Each arm of a spraying drone folds down 90° for transport. This is the body's side of that joint. Sizes run along the arm's axis from the split face, outward positive.

- Root: 40 mm round aluminium spigot ending at −12, joined for good. A level 6 mm cross pin at −28 has 7.6 mm screw heads that seat 21.3 from the axis.
- Hinge pin: 6 m6 x 24, hardened, level, at 0, 14 under the axis.
- Outer half: tongue 8 wide, radius 8 round the pin, its hole 6.05, with a 2 mm polyurethane washer on each side, squeezed to 1.6 to brake the fold; a tooth 8 wide and 8 long on top. At 90° its stop flat stands 8.75 behind the pin.
- Lock sleeve: M48 x 1.5 inside from −17 to −8, then bore 46.4.
- Motor cables: a 21 mm way, 5 over the axis.
- Load: 97 N m, lifting the arm.
- Wet use; 1,800 a year.

Most of this piece is round, so it is turned from 6061-T6 from both ends. Fork, lug and cross holes are then milled, and it is tumbled and anodised.

- **Socket:** bored 40.2 mm and 41 deep, which leaves 0.1 mm a side for epoxy. Its 1.65 mm wall sees about 45 MPa at 97 N m. A slit lug with an M3 screw draws the mouth shut on the wet glue, and the cross pin backs up the bond.
- **Fork:** the gap is 8 + 2 x 1.6 = 11.2 mm, and the 24 mm pin leaves 6.4 mm for each cheek. The load pulls the pin with about 2.9 kN, 38 MPa of bearing. The holes are 5.99 mm, so the pin is tight here and turns in the tongue.
- **Stops:** the split face stops the arm straight, and the fork's floor, 8.75 mm back, stops it at 90°.
- **Notch:** 8.2 mm wide and 8.5 deep, for the tooth.

CAD program (CadQuery, mm):

```python
"""Fixed hinge half."""

import cadquery as cq

CLEAR = {3: 3.4, 4: 4.5}  # clearance holes, ISO 273
INSIDE_R = 5.2  # inside corners of the milled fittings
SOCKET_D, SOCKET_BORE = 43.5, 40.2  # the root is bonded in with epoxy
FIXED_L = 53
WEB = 12
CABLE_WAY, CABLE_WAY_Z = 21, 5  # it passes over the knuckle
NOSE_D, NOSE_TIP_D = 46.2, 44
LOCK_THREAD = 48
LOCK_BAND = (-17, -9)
PIN_L = 24
PIN_DROP = 14
FORK_HOLE = 5.99
KNUCKLE_R = 8
RELIEF = 8.75
RELIEF_Z = -5
TONGUE_W = 8
WASHER_T = 2
WASHER_SQUEEZE = 0.4
FORK_GAP = TONGUE_W + 2 * (WASHER_T - WASHER_SQUEEZE)
TOOTH_GAP = 8.2
TOOTH_DEPTH = KNUCKLE_R + 0.5
LUG_D, LUG_L, LUG_SCREW_Z, LUG_SEAT_D = 57, 8, -25, 6
LUG_SLIT_END = -46
CROSS_X = (-28, 58)  # cross pins of the fixed and the moving half
CROSS_HOLE = 6.1
SPOT_D, SPOT_Y = 8, 21.3
EDGE = 0.5  # lead-in chamfers
EAR_W = 12
SLIT_W = 1.5
SLIT_SAW = 40
BLIND_REACH = 4


def mirrored(points):
    return [(s * x, y) for x, y in points for s in (1, -1)]


def turn_about_x(profile):
    """Revolves a list of (x, diameter) into a solid."""
    points = [(x, d / 2) for x, d in profile]
    return cq.Workplane("XY").polyline(points).close().revolve(360, (0, 0, 0), (1, 0, 0))


def cut_cross_hole(body, x):
    """The way of a cross pin through a socket, with a flat for the screw head on each side."""
    hole = cq.Workplane("XZ", origin=(x, 0, 0)).circle(CROSS_HOLE / 2).extrude(SOCKET_D, both=True)
    left = cq.Workplane("XZ", origin=(x, SPOT_Y, 0)).circle(SPOT_D / 2).extrude(-2)
    right = cq.Workplane("XZ", origin=(x, -SPOT_Y, 0)).circle(SPOT_D / 2).extrude(2)
    return body.cut(hole).cut(left).cut(right)


def cut_pinch_hole(body, place):
    """An M3 screw across a slit: clear on the +Y side of the place, tapped on the other."""
    clear = cq.Workplane("XZ", origin=place).circle(CLEAR[3] / 2).extrude(-EAR_W)
    tapped = cq.Workplane("XZ", origin=place).circle(3 / 2).extrude(EAR_W)
    return body.cut(clear).cut(tapped)


def cut_slit(body, plane, start, end):
    """What a slitting saw leaves when its centre runs level from start to end."""
    kerf = (
        cq.Workplane(plane)
        .center((start[0] + end[0]) / 2, (start[1] + end[1]) / 2)
        .slot2D(abs(end[0] - start[0]) + SLIT_SAW, SLIT_SAW)
        .extrude(SLIT_W / 2, both=True)
    )
    return body.cut(kerf)


def knuckle_profile():
    """Seen along the pin: what stands out past the split face, on either side of it."""
    return cq.Workplane("XZ").center(0, -PIN_DROP).circle(KNUCKLE_R)


def cut_cable_way(body):
    way = cq.Workplane("YZ").center(0, CABLE_WAY_Z).circle(CABLE_WAY / 2).extrude(3 * WEB / 2, both=True)
    return body.cut(way)


def lug_block():
    """The fixed socket with its pinch lug, as long as the lug."""
    end = cq.Workplane("YZ", origin=(-FIXED_L, 0, 0))
    height = LUG_D / 2 + 1
    ear = end.center(0, -height / 2).rect(EAR_W, height).extrude(LUG_L)
    corners = cq.selectors.BoxSelector(
        (-FIXED_L - 1, -EAR_W, -SOCKET_D / 2), (LUG_L - FIXED_L + 1, EAR_W, -1)
    )
    return (
        cq.Workplane("YZ", origin=(-FIXED_L, 0, 0))
        .circle(SOCKET_D / 2)
        .extrude(LUG_L)
        .union(ear)
        .edges("|X")
        .edges(corners)
        .fillet(INSIDE_R)
    )


def cut_fork_reliefs(body):
    """The room beside and between the fork's cheeks."""
    length = RELIEF + KNUCKLE_R
    beside = (
        cq.Workplane("YZ", origin=(-RELIEF, 0, 0))
        .pushPoints(mirrored([(PIN_L / 2 + SOCKET_D / 4, RELIEF_Z - SOCKET_D / 4)]))
        .rect(SOCKET_D / 2, SOCKET_D / 2)
        .extrude(length)
        .edges("|X")
        .fillet(INSIDE_R)
    )
    between = (
        cq.Workplane("YZ", origin=(-RELIEF, 0, 0))
        .center(0, -LUG_D / 4)
        .rect(FORK_GAP, LUG_D / 2)
        .extrude(length)
    )
    return body.cut(beside).cut(between)


FIXED_OUTSIDE = [
    (KNUCKLE_R, NOSE_TIP_D), (0, NOSE_D), (LOCK_BAND[1], NOSE_D), (LOCK_BAND[1] - 0.9, LOCK_THREAD), (LOCK_BAND[0], LOCK_THREAD),
    (LOCK_BAND[0], SOCKET_D), (LUG_L - FIXED_L, SOCKET_D), (LUG_L - FIXED_L, LUG_D), (-FIXED_L, LUG_D)]
FIXED_INSIDE = [(-FIXED_L, SOCKET_BORE + 2 * EDGE), (EDGE - FIXED_L, SOCKET_BORE), (-WEB, SOCKET_BORE), (-WEB, 0), (KNUCKLE_R, 0)]
LUG_SLIT_Z = BLIND_REACH - SOCKET_BORE / 2 - SLIT_SAW / 2
LUG_SCREW = (LUG_L / 2 - FIXED_L, 0, LUG_SCREW_Z)

half = turn_about_x(FIXED_OUTSIDE + FIXED_INSIDE)
half = cut_cable_way(half)

# all of the end ring goes but the pinch lug
end_ring = cq.Workplane("YZ", origin=(-FIXED_L, 0, 0)).circle(LUG_D).extrude(LUG_L).cut(lug_block())
half = half.cut(end_ring)

# the split face, round the knuckle
split = (
    cq.Workplane("XY")
    .box(2 * KNUCKLE_R, 2 * LUG_D, LUG_D, centered=(False, True, True))
    .cut(knuckle_profile().extrude(LUG_D, both=True))
)
half = half.cut(split)

half = cut_fork_reliefs(half)

# notch for the tooth
notch = cq.Workplane("YZ").center(0, LUG_D / 4).rect(TOOTH_GAP, LUG_D / 2).extrude(-TOOTH_DEPTH)
half = half.cut(notch)

pin_hole = cq.Workplane("XZ").center(0, -PIN_DROP).circle(FORK_HOLE / 2).extrude(SOCKET_D / 2, both=True)
half = half.cut(pin_hole)

half = cut_cross_hole(half, CROSS_X[0])
half = cut_pinch_hole(half, LUG_SCREW)
lug_seat = (
    cq.Workplane("XZ", origin=(LUG_SCREW[0], EAR_W / 2, LUG_SCREW_Z))
    .circle(LUG_SEAT_D / 2)
    .extrude(-EAR_W)
)
half = half.cut(lug_seat)
half = cut_slit(half, "XZ", (-FIXED_L - SLIT_SAW, LUG_SLIT_Z), (LUG_SLIT_END, LUG_SLIT_Z))

result = half
```
